Sliding locker doors on our robot end their travel against metal stops, and we want a cushion on each stop. There are eight per robot, so 24,000 a year.

Datum: the mounting plate's face, on the rail's centreline, where the guide block's end face comes to rest. The rail is 9 wide and 6.5 high and runs on 2.5 past the datum. The guide block is 20 wide and occupies 2 to 10 above the plate. The stop is 20 wide and 9 high, stands across the rail's end and must not touch it. We will set the stop back by your cushion's thickness, up to 5 mm.

The door arrives at about 100 mm/s. An open door may then bear 150 N of goods or hands plus 60 N from its drive, shared by two cushions.

The cushion has to meet the guide block but let the rail through, so it is a small arch. It is 20 mm wide and reaches from 1 to 9 mm above the plate. The opening is 9.6 mm wide, 0.3 clear of the rail on each side, and its roof lies on the rail's top. That leaves two 5.2 mm legs and a 2.5 mm bridge.

Thickness follows from the rail, which runs 2.5 mm past the block. At 3 mm the stop stays 0.5 mm clear of the rail's end.

Each cushion bears 105 N on about 97 mm² of the block's face, 1.1 MPa. Firm EPDM of 70 Shore A suits that and still takes the click out of the stop.

A flat shape like this is punched from self-adhesive sheet with a steel-rule die. The backing holds it on the stop, and the load only presses it on harder.

The part in FreeCAD (millimetres):

```python
"""End buffer. Sticks to the end stop astride the rail, and meets the guide block's end face."""

import FreeCAD as App
import Part
from FreeCAD import Vector

RAIL_W = 9
RAIL_H = 6.5
GUIDE_W = 20
END_STOP_H = 9
END_BUFFER_T = 3


def both(size, middle=0):
    return (middle - size, middle + size)


def pad(xs, ys, zs):
    return Part.makeBox(xs[1] - xs[0], ys[1] - ys[0], zs[1] - zs[0], Vector(xs[0], ys[0], zs[0]))


cushion = pad((0, END_BUFFER_T), both(GUIDE_W / 2), (1, END_STOP_H))
cushion = cushion.cut(pad((0, END_BUFFER_T), both(RAIL_W / 2 + 0.3), (0, RAIL_H)))

result = cushion.removeSplitter()
Part.show(result)
```
